Five soft water tubes, 4 mm across, rise from the control deck of a toy robot arm to its elbow, and a hinged comb keeps them in order. Design the post that carries this comb. It stands on a flat face and is held from below by two 2.3 mm tapping screws, 10 mm apart across the post, which enter it by 5.3 mm. Measured from the midpoint between the screws on that face, the comb's hinge axis lies 15 mm to the rear and 43 mm up; its legs are 26.4 mm apart inside, and a 3 mm peg stands 1 mm inward from each. The tubes rise 21 mm behind the screws, from 33 mm up, and must not rub. Tubes and water weigh about 0.3 N, though a child may tug at them; 50,000 posts are needed a year.

The load is small, so stiffness against a tug and a simple mould decide the shape. The post is an H-section in ABS, injection moulded and parted along its 1.7 mm web, so both sides are cored straight out and most walls stay near 1.7 mm. The tower's lower core is a slot that ends 1.7 mm above the foot's pockets; a round core would leave 4 mm of solid ABS there, which would sink and cool slowly. A second rib across the tower, beside the head, would leave 4 mm at their join too, so the upper core runs past it in one and leaves 3 mm. The head is cut off level 1.7 mm above the hinge holes, and its pocket ends 1.7 mm below that top; a peak above the holes would leave about 5 mm.

The tower is 20 mm wide, and the head widens to 26 mm, which leaves 0.2 mm beside each leg of the comb. The legs spring apart and their pegs drop into 3.3 mm holes, so the hinge needs no pin. The head leans rearward to reach the hinge but ends 18.5 mm behind the screws, just short of the tubes.

At the foot, a column 4.3 mm wide is left solid round each 1.9 mm pilot hole. The holes are 7 mm deep, longer than the screws reach, and run across the mould's draw, so two pins on a slide form them. A plain column would also be solid for 8 mm between the holes and for 4 mm beyond each, and would sink there too. So the slide has a third core between the pins, 1.9 by 5.7 mm and 7 mm deep, and the foot's pockets meet across the column's ends, 2.8 mm deep, to leave 1.2 mm round each hole. The same slide forms the foot's face, flat and without draft. With the mould's draft, the post would stand on a ridge along the parting line, 0.12 mm proud of the foot's sides, and could rock by 0.7° either way, or 0.5 mm at the hinge.

CAD program (build123d, mm):

```python
"""Guide post. An H-section tower with a head for the comb. x runs to the rear, y up and z across;
the midpoint between the screws, on the face that the post stands on, is (57, 46, 0)."""

import math
from build123d import *

WALL = 1.7
DRAFT = 0.7
PILOT_D = 1.9
SPINE_BLOCK = 46
COMB_PIVOT = (72, 89)
COMB_PEG_D = 3
POST_HALF, POST_HEAD_HALF, POST_SCREW = 10, 13, (57, 5)


def outline(*corners):
    """A face through corners (x, y), or (x, y, radius) where one is rounded."""
    points, ends = [Vector(*c[:2]) for c in corners], []
    for k, corner in enumerate(corners):
        here = points[k]
        back, on = (points[k - 1] - here).normalized(), (points[(k + 1) % len(points)] - here).normalized()
        radius, half = corner[2] if len(corner) > 2 else 0, math.acos(back.dot(on)) / 2
        crown = here + (back + on).normalized() * (radius / math.sin(half) - radius) if radius else here
        ends.append((here + back * radius / math.tan(half), crown, here + on * radius / math.tan(half)))
    return joined(ends)


def belt(*wheels):
    """A face wrapped anticlockwise round circles (x, y, radius); a negative radius is hollow, none is a corner."""
    wheels, normals, ends = [(Vector(*w[:2]), w[2] if len(w) > 2 else 0) for w in wheels], [], []
    for (a, ra), (b, rb) in zip(wheels, wheels[1:] + wheels[:1]):
        normals.append(math.atan2((b - a).Y, (b - a).X) - math.acos((ra - rb) / (b - a).length))
    for k, (centre, radius) in enumerate(wheels):
        turn = (normals[k] - normals[k - 1]) % math.tau - math.tau * (radius < 0)
        ends.append([centre + Vector(math.cos(t), math.sin(t)) * radius for t in (normals[k - 1], normals[k - 1] + turn / 2, normals[k])])
    return joined(ends)


def joined(arcs):
    """A face bounded by arcs (start, middle, end) and the straight lines between them."""
    edges = []
    for (start, middle, end), after in zip(arcs, arcs[1:] + arcs[:1]):
        if (end - start).length > 1e-6:
            edges.append(Edge.make_three_point_arc(start, middle, end))
        if (after[0] - end).length > 1e-6:
            edges.append(Edge.make_line(end, after[0]))
    face = Face(Wire(edges))
    return face if face.normal_at().Z > 0 else -face


def disc(d, at=(0, 0)):
    return Face(Wire.make_circle(d / 2, Plane((*at[:2], 0))))


def rect(x0, x1, y0, y1, radius=0):
    return outline((x0, y0, radius), (x1, y0, radius), (x1, y1, radius), (x0, y1, radius))


def prism(face, z0, z1, draft=DRAFT, edge=0, bevel=0):
    """The face, laid at z0 and drawn to z1 with draft; its far edge may be rounded or bevelled."""
    solid = Solid.extrude(face.moved(Pos(0, 0, z0)), (0, 0, z1 - z0))
    way = 1 if z1 > z0 else -1
    if draft:
        walls = [f for f in solid.faces() if abs(f.normal_at().Z) < 0.5]
        solid = solid.draft(walls, Plane((0, 0, z0), z_dir=(0, 0, way)), draft)
    if edge or bevel:
        rim = solid.faces().sort_by(Axis.Z)[-1 if way > 0 else 0].outer_wire().edges()
        solid = solid.fillet(edge, rim) if edge else solid.chamfer(bevel, None, rim)
    return solid


def pad(faces, z0, z1, on=Plane.XY, mode=Mode.ADD, within=None, **form):
    """Adds drafted extrusions to the part being built, from z0 to z1 above the plane."""
    solids = [on.location * prism(face, z0, z1, **form) for face in (faces if isinstance(faces, list) else [faces])]
    add([s for solid in solids for s in (solid & within).solids()] if within else solids, mode=mode)


def pocket(faces, z0, z1, **form):
    """Cuts drafted pockets, with their mouths at z0 and their floors at z1."""
    pad(faces, z0, z1, mode=Mode.SUBTRACT, **form)


def drawn_both_ways(face, half, **form):
    """The face drawn to either side of the parting plane."""
    return prism(face, 0, half, **form).fuse(prism(face, 0, -half, **form))


def rod(d, z0, z1, on=Plane.XY):
    return on.location * prism(disc(d), z0, z1, draft=0)


def cut(*solids):
    add(list(solids), mode=Mode.SUBTRACT)


def post_pilots():
    return [rod(PILOT_D, -SPINE_BLOCK - 7, 0, on=Plane.XZ.shift_origin((POST_SCREW[0], 0, side * POST_SCREW[1]))) for side in (1, -1)]


hole_top = COMB_PIVOT[1] + (COMB_PEG_D + 0.3) / 2  # of the hinge
tower = belt((57.3, 81, 4.7), (52.6, 56), (51, 53), (51, SPINE_BLOCK - 1), (63.4, SPINE_BLOCK - 1), (63.4, 53), (62, 56))
head = outline((61, 76), (66, 71, 2), (75.5, 74, 2), (75.5, hole_top + WALL, 2), (62.6, hole_top + WALL, 2))
with BuildPart() as part:
    add([drawn_both_ways(tower, POST_HALF), drawn_both_ways(head, POST_HEAD_HALF, bevel=0.5)])
    cut(prism(rect(50, 65, SPINE_BLOCK - 2, SPINE_BLOCK), -POST_HALF - 1, POST_HALF + 1, draft=0))  # the slide forms the foot's face flat
    for side in (1, -1):
        pocket([belt((57.3, 81, 3.1), (55.4, 66, 1), (59.2, 66, 1)), rect(54.3, 60.3, 53 + WALL, 63.3, 1)], side * POST_HALF, side * WALL / 2)
        pocket([rect(52.7, 54.9, SPINE_BLOCK + WALL, 53, 0.6), rect(59.2, 61.7, SPINE_BLOCK + WALL, 53, 0.6)], side * POST_HALF, side * WALL / 2)
        pocket(rect(54, 60, SPINE_BLOCK + WALL, 53), side * POST_HALF, side * (POST_HALF - 2.8))  # joins them across the column's end
        pocket(outline((62.8, 76.7), (66.6, 73.2), (73.7, 75.3), (73.7, 85), (68.6, 86.4), (68.6, hole_top), (64.3, hole_top)), side * POST_HEAD_HALF, side * WALL / 2)
        pocket(disc(COMB_PEG_D + 0.3, COMB_PIVOT), side * POST_HEAD_HALF, side * WALL / 2)
    cut(*post_pilots())
    pocket(rect(POST_SCREW[0] - PILOT_D / 2, POST_SCREW[0] + PILOT_D / 2, -2.85, 2.85), -SPINE_BLOCK, -SPINE_BLOCK - 7, on=Plane.XZ)  # the slide's third core

result = part.part
```
